A telescopic boom is guided sideways at its mouth by a plastic pad 56 mm in diameter on each side, which sits in a 56.4 mm round window in the outer tube's 8 mm wall. This piece closes the window from outside and backs the pad and its shims. The sliding tube pushes the pad outward with up to 8 kN. Around the window are four M6 threads at the corners of a 58 mm square, on the flat of the tube. A fitter on site must be able to take it off, add a shim and refit it. 400 a year; exposed to rain and grit.

It is a lid that also takes the pad's thrust. Laser-cut S355, 78 mm square and 6 mm thick, overlaps the window by more than 10 mm all round and lies flat on the tube, so the pad's position depends only on the shims.

The four screws share the push, 2 kN each, which is light for M6. Taken as a disc held on the screw circle, 82 mm across, and loaded over the pad, the plate bends to about 150 MPa. The holes are 6.6 mm, so it drops on without fuss, and the corners are rounded to 8 mm. It has no left or right and no inner or outer face, so it cannot be refitted wrongly.

The model, in build123d:

```python
"""Wear cover."""

from build123d import *

def corners_of(x, y):
    return [(-x, -y), (x, -y), (x, y), (-x, y)]


clear_of = {3: 3.4, 4: 4.5, 5: 5.5, 6: 6.6, 8: 9, 10: 11, 12: 13.5}
wear_cover = 78
wear_cover_t = 6
wear_screws = corners_of(29, 29)


def holes(d, *spots):
    with Locations(*spots):
        Circle(d / 2, mode=Mode.SUBTRACT)


with BuildPart() as part:
    with BuildSketch():
        RectangleRounded(wear_cover, wear_cover, 8)
        holes(clear_of[6], *wear_screws)
    extrude(amount=wear_cover_t)

result = part.part
```
